- Leads four 0.5 mm cords from an actuator rod to the index and middle fingers.
- Datum: forearm axis at the wrist; x toward the elbow, y toward the back of the hand, z toward the thumb.
- Rod: 9 mm, along y = −44, z = 0. The eye at its tip moves from x = −19.5 to −69.5; its bush is at x = −13.
- That 50 mm stroke must move at least 37.5 mm of cord. Pull: 60 N in all.
- Mount: a stay 18 mm wide and 3.04 mm thick, whose middle runs along y = −29.5, bends at a 26 mm radius and rises at 33 degrees from (−34, −29.5) for 52 mm; M3 threads 14 and 42 mm up.
- Palm cloth, to be sewn to: y = −23.5, −6 and 11 at x = −40, −67 and −95.
- Knuckles: (−100, 25, 16) and (−102, 25, −11.5).
- Cords turn on ceramic eyelets, 3 mm across, with 4.8 mm flanges.
- Sweat; 50 a year.

Angled ducts, a trough and a seat on a slope come out of one print, so it is sintered in PA12, on its side so that the pull runs along the layers.

The ducts start at x = −86, ahead of the eye's furthest point. The free cord shortens from 73 to 35 mm, so the stroke moves 38 mm. They end close under the knuckles. Each is 5.2 mm outside, with a 3.2 mm bore for the eyelets.

Fully out, the cords pull at 62 degrees: 53 N sideways on the eye. The bush can't hold that alone, so two cheeks carry a trough round x = −40, with 0.2 mm play. By levers its front edge, at x = −45, takes about 53 × 56.5 / 32 = 94 N.

The rod also wedges the trough's halves apart. A 5 mm slot lets the cords through, and a 14 mm long buttress props each half out to the stay's edge. A 3 mm floor takes the countersunk screws; an apron has four stitch holes.

The model, in CadQuery:

```python
"""Palm guide. Screwed to the palm stay and sewn to the brace, it takes what the closing tendons exert where they turn.
They run free from the rod to its ducts, which two cheeks carry, and the rod slides in a trough on these.
The ducts begin well ahead of the rod's furthest reach, so that its whole stroke moves cord, and end close under the knuckles, where the fingers need least."""

import math
import cadquery as cq

HAND_ROWS = [
    (-124, 13, 36, -59, 34, 3.6),
    (-110, 12, 39, -61, 35, 3.6),
    (-95, 11, 40, -62, 34, 3.6),
    (-81, 2.5, 39.5, -61, 31.5, 3.4),
    (-67, -6, 38, -58, 31.5, 3.2),
    (-54, -14.5, 35.5, -53, 31.5, 3),
    (-40, -23.5, 34, -46, 31.5, 2.9),
    (-24, -28.2, 32, -37, 31.5, 2.8),
    (-8, -28.2, 29.4, -34, 31.5, 2.6),
    (20, -28.2, 29.4, -34, 31.5, 2.6),
    (110, -28.2, 29.4, -34, 31.5, 2.6),
]
PALM_STAY_T = 3.04
STAY_W = 18
STAY_BEND_R = 26
STAY_END = 81
CUFF_T = 2
CUFF_Y = 33
STAY_FACE_Y = CUFF_Y - CUFF_T
PALM_KNEE, PALM_SLOPE, PALM_STAY_RUN = (-34, PALM_STAY_T / 2 - STAY_FACE_Y), math.radians(33), 52  # where the stay turns up the palm, how steeply and how far
PALM_STAY_TIP = (PALM_KNEE[0] - PALM_STAY_RUN * math.cos(PALM_SLOPE), PALM_KNEE[1] + PALM_STAY_RUN * math.sin(PALM_SLOPE))  # x, y
PATCH_PLAY = 0.1
EYELET_D = 3
DUCTS = {  # a finger's way through the guide, from its mouth toward the rod to its mouth toward the finger
    "index": (cq.Vector(-86, -13, 3), cq.Vector(-94, 7, 21.5)),
    "middle": (cq.Vector(-86, -13, -2.6), cq.Vector(-96, 7, -6)),
}
DUCT_D, DUCT_BORE, STITCH_D = 5.2, EYELET_D + 0.2, 1.5
GUIDE_FLOOR, GUIDE_FLOOR_FROM, GUIDE_SCREWS_U = 3, 8, (14, 42)
CHEEK_Z, CHEEK_TOP = (3.7, 5.7), [(-22, -37.6), (-46, -37.6), (-54, -33.5), (-66, -24), (-86, -10)]  # the two walls that carry the ducts; x, y
REST_X, REST_Y, REST_SLOT, REST_PLAY = (-44, -35), -42, 5, 0.2  # on them the closing rod lies in a trough, which takes its side load
BUTTRESS_L, BUTTRESS_Y = 14, (-33.5, -30.5, -20)  # the rod wedges the trough apart, so each half is propped out to the stay's edge: y of the buttress's top, shoulder and foot
APRON, APRON_STITCHES = [(46, -5.7), (54, -14), (66, -14), (66, 20), (46, 5.7)], [(57, -11), (62, -11), (63, 1.5), (63, 6)]  # u, z
ACTUATOR_Y = 44
ROD_D = 9
CRADLE_PLAY = 0.3
M3_CLEAR = 3.4
M3_HEAD_D = 6.72


def section(x, y0, y1, z0, z1, n, mid):
    """The outline across X at x: y0 to y1 wide at height mid, z0 to z1 high."""
    y, half, edges = (y0 + y1) / 2, (y1 - y0) / 2, []
    for high in (z1 - mid, z0 - mid):
        turns = [k * math.pi / 400 for k in range(401)]
        rise = [math.sin(t) ** (2 / n) if 0 < k < 400 else 0 for k, t in enumerate(turns)]
        fine = [cq.Vector(x, y + half * math.copysign(abs(math.cos(t)) ** (2 / n), math.cos(t)), mid + high * r) for t, r in zip(turns, rise)]
        run = [0]
        for a, b in zip(fine, fine[1:]):
            run.append(run[-1] + (b - a).Length)
        spots = [(sum(r <= s for r in run) - 1, s) for s in [run[-1] * k / 12 for k in range(1, 12)]]
        points = [fine[0], *(fine[i] + (fine[i + 1] - fine[i]) * ((s - run[i]) / (run[i + 1] - run[i])) for i, s in spots), fine[-1]]
        ways = [cq.Vector(0, 0, way * math.copysign(run[-1] / 12, high)) for way in (1, -1)]
        edges.append(cq.Edge.makeSpline(points, tangents=ways, parameters=list(range(13)), scale=False))
    return cq.Wire.assembleEdges(edges)


def even(rows, step):
    """Rows at even steps, on curves that pass through the given ones and never overshoot them."""
    steps = [math.hypot(b[0] - a[0], max(abs(v - u) for u, v in zip(a[1:5], b[1:5]))) for a, b in zip(rows, rows[1:])]
    rates = [[(v - u) / h for u, v in zip(a, b)] for a, b, h in zip(rows, rows[1:], steps)]
    slopes = [rates[0], *([2 * p * q / (p + q) if p * q > 0 else 0 for p, q in zip(a, b)] for a, b in zip(rates, rates[1:])), rates[-1]]
    out, count = [], round(sum(steps) / step) + 1
    for i in range(count):
        s, k = i * sum(steps) / (count - 1), 0
        while k < len(steps) - 1 and s > steps[k]:
            s, k = s - steps[k], k + 1
        t, h = s / steps[k], steps[k]
        out.append([(1 + 2 * t) * (1 - t) ** 2 * a + t * (1 - t) ** 2 * h * p + t * t * (3 - 2 * t) * b + t * t * (t - 1) * h * q
                    for a, b, p, q in zip(rows[k], rows[k + 1], slopes[k], slopes[k + 1])])
    return out


def inset(row, before, after, wall):
    """The row of the room inside a wall, which is as thick on slopes and in the corners as on the flat."""
    sides = [row[i] + wall * math.hypot(1, (after[i] - before[i]) / (after[0] - before[0])) * (1 if i % 2 else -1) for i in range(1, 5)]
    reach = (row[2] - row[1] + row[4] - row[3]) / 2
    corner = (2 ** (-1 / row[5]) * reach - math.sqrt(2) * wall) / (reach - 2 * wall)
    return row[0], *sides, -1 / math.log2(corner), row[6]


def hand_skin(wall=0.0):
    """A smooth solid along X through the hand's rows, whose halves are palm and back. With wall: the room inside it."""
    rows = [(x, -z1, -z0, y0, y1, n, (y0 + y1) / 2) for x, y0, y1, z0, z1, n in HAND_ROWS]
    rows = [inset(r, rows[max(k - 1, 0)], rows[min(k + 1, len(rows) - 1)], wall) for k, r in enumerate(rows)]
    at = cq.Location(cq.Plane(origin=(0, 0, 0), xDir=(1, 0, 0), normal=(0, 1, 0)))
    return cq.Solid.makeLoft([section(*r).moved(at) for r in even(rows, 7)])


def palm_plane(v=0.0):
    """Parallel to the palm stay's slope, v outside its middle: its axes are u and -z."""
    up = cq.Vector(-math.cos(PALM_SLOPE), math.sin(PALM_SLOPE), 0)
    outward = cq.Vector(-math.sin(PALM_SLOPE), -math.cos(PALM_SLOPE), 0)
    return cq.Plane(origin=cq.Vector(*PALM_KNEE, 0) + outward * v, xDir=up, normal=outward)


def duct(a, b, d, past=0.0):
    """A finger's duct, as a rod that reaches past its mouths."""
    way = (b - a).normalized()
    return cq.Solid.makeCylinder(d / 2, (b - a).Length + 2 * past, a - way * past, way)


def eyelet_rooms(a, b):
    """Room for each eyelet's flange, and for the cord that leaves it."""
    return [cq.Solid.makeCylinder(DUCT_D / 2 - 0.1, 5, a, a - b), cq.Solid.makeCylinder(DUCT_D / 2 - 0.1, 5, b, b - a)]


face = PALM_STAY_T / 2
(rear, front), (other_rear, other_front) = ([palm_plane().toLocalCoords(p) for p in ends] for ends in DUCTS.values())
duct_rear, duct_front = DUCTS["index"]
top = cq.Plane(origin=duct_rear, xDir=(0, 0, 1), normal=cq.Vector(0, 0, 1).cross(duct_front - duct_rear))

# the ducts' bed
guide = (
    cq.Workplane(palm_plane(-8))
    .polyline([(rear.x, rear.y), (front.x - 1, front.y), (front.x - 1, other_front.y), (rear.x, other_rear.y)])
    .close()
    .extrude(rear.z + 8)
    .cut(cq.Workplane(top).rect(200, 200).extrude(100))
)

apron = cq.Sketch().polygon([(u, -z) for u, z in [*APRON, APRON[0]][::-1]]).vertices(">X").fillet(3)
guide = guide.union(cq.Workplane(palm_plane(-8)).placeSketch(apron).extrude(face + GUIDE_FLOOR + 8))

guide = guide.union(
    cq.Workplane(palm_plane(face))
    .center(GUIDE_FLOOR_FROM, 0)
    .box(rear.x - GUIDE_FLOOR_FROM, 2 * CHEEK_Z[1], GUIDE_FLOOR, centered=(False, True, False))
)

cheek_foot = (CHEEK_TOP[0][0], PALM_KNEE[1])
cheek = (
    cq.Sketch()
    .polygon([cheek_foot, PALM_KNEE, PALM_STAY_TIP, *CHEEK_TOP[::-1], cheek_foot])
    .vertices(cq.selectors.BoxSelector((CHEEK_TOP[-1][0], REST_Y, -1), (REST_X[0], CHEEK_TOP[-1][1] - 1, 1)))
    .fillet(15)
)
for z in (CHEEK_Z[0], -CHEEK_Z[1]):
    guide = guide.union(cq.Workplane("XY", origin=(0, 0, z)).placeSketch(cheek).extrude(CHEEK_Z[1] - CHEEK_Z[0]))

for z in (REST_SLOT / 2, -CHEEK_Z[1]):
    guide = guide.union(
        cq.Workplane("XY", origin=(0, 0, z))  # with ramps for the rod end
        .polyline([(REST_X[0] - 3, PALM_KNEE[1] + 8), (REST_X[0] - 3, CHEEK_TOP[0][1] + 1), (REST_X[0] + 1, REST_Y), (REST_X[1] - 3, REST_Y),
                   (REST_X[1], CHEEK_TOP[0][1]), (REST_X[1], PALM_KNEE[1])])
        .close()
        .extrude(CHEEK_Z[1] - REST_SLOT / 2)
    )

# the buttresses, under the cloth that covers the stay's edges
buttress = (
    cq.Workplane("YZ", origin=(REST_X[1], 0, 0))
    .polyline([(BUTTRESS_Y[0], CHEEK_Z[1]), (BUTTRESS_Y[2], CHEEK_Z[1]), (BUTTRESS_Y[2], STAY_W / 2), (BUTTRESS_Y[1], STAY_W / 2)])
    .close()
    .extrude(-BUTTRESS_L)
)
guide = guide.union(buttress).union(buttress.mirror("XY"))

guide = guide.cut(
    cq.Workplane("YZ", origin=(REST_X[0] - 3, -ACTUATOR_Y, 0)).circle(ROD_D / 2 + REST_PLAY).extrude(REST_X[1] - REST_X[0] + 3)
)

# seat of the stay
outward = palm_plane().zDir
tip = cq.Vector(*PALM_STAY_TIP, 0)
bend = cq.Vector(PALM_KNEE[0] + STAY_BEND_R * math.tan(PALM_SLOPE / 2), PALM_KNEE[1] + STAY_BEND_R, 0)
bend_outside, bend_inside = bend + outward * (STAY_BEND_R + face), bend + outward * (STAY_BEND_R - face)
tip_outside, tip_inside = tip + outward * face, tip - outward * face
seat = (
    cq.Workplane("XY")
    .moveTo(STAY_END, PALM_KNEE[1] - face)
    .lineTo(bend.x, PALM_KNEE[1] - face)
    .tangentArcPoint((bend_outside.x, bend_outside.y), relative=False)
    .lineTo(tip_outside.x, tip_outside.y)
    .lineTo(tip_inside.x, tip_inside.y)
    .lineTo(bend_inside.x, bend_inside.y)
    .tangentArcPoint((bend.x, PALM_KNEE[1] + face), relative=False)
    .lineTo(STAY_END, PALM_KNEE[1] + face)
    .close()
    .extrude(2 * STAY_W, both=True)
)
guide = guide.cut(seat).cut(
    cq.Workplane(palm_plane(face - 12)).box(PALM_STAY_RUN + CRADLE_PLAY, 4 * STAY_W, 12, centered=(False, True, False))
)

for a, b in DUCTS.values():
    guide = guide.union(duct(a, b, DUCT_D))
for a, b in DUCTS.values():
    for room in (duct(a, b, DUCT_BORE, 1), *eyelet_rooms(a, b)):
        guide = guide.cut(room)
guide = guide.cut(hand_skin(-PATCH_PLAY))

# the screws, with a way in for their heads
screws = [(u, 0) for u in GUIDE_SCREWS_U]
guide = (
    guide.copyWorkplane(cq.Workplane(palm_plane(face + GUIDE_FLOOR)))
    .pushPoints(screws)
    .circle(M3_HEAD_D / 2)
    .cutBlind(GUIDE_FLOOR)
    .pushPoints(screws)
    .cskHole(M3_CLEAR, M3_HEAD_D, 90, GUIDE_FLOOR)
)

guide = guide.cut(
    cq.Workplane(palm_plane()).pushPoints([(u, -z) for u, z in APRON_STITCHES]).circle(STITCH_D / 2).extrude(12, both=True)
)

result = guide
```
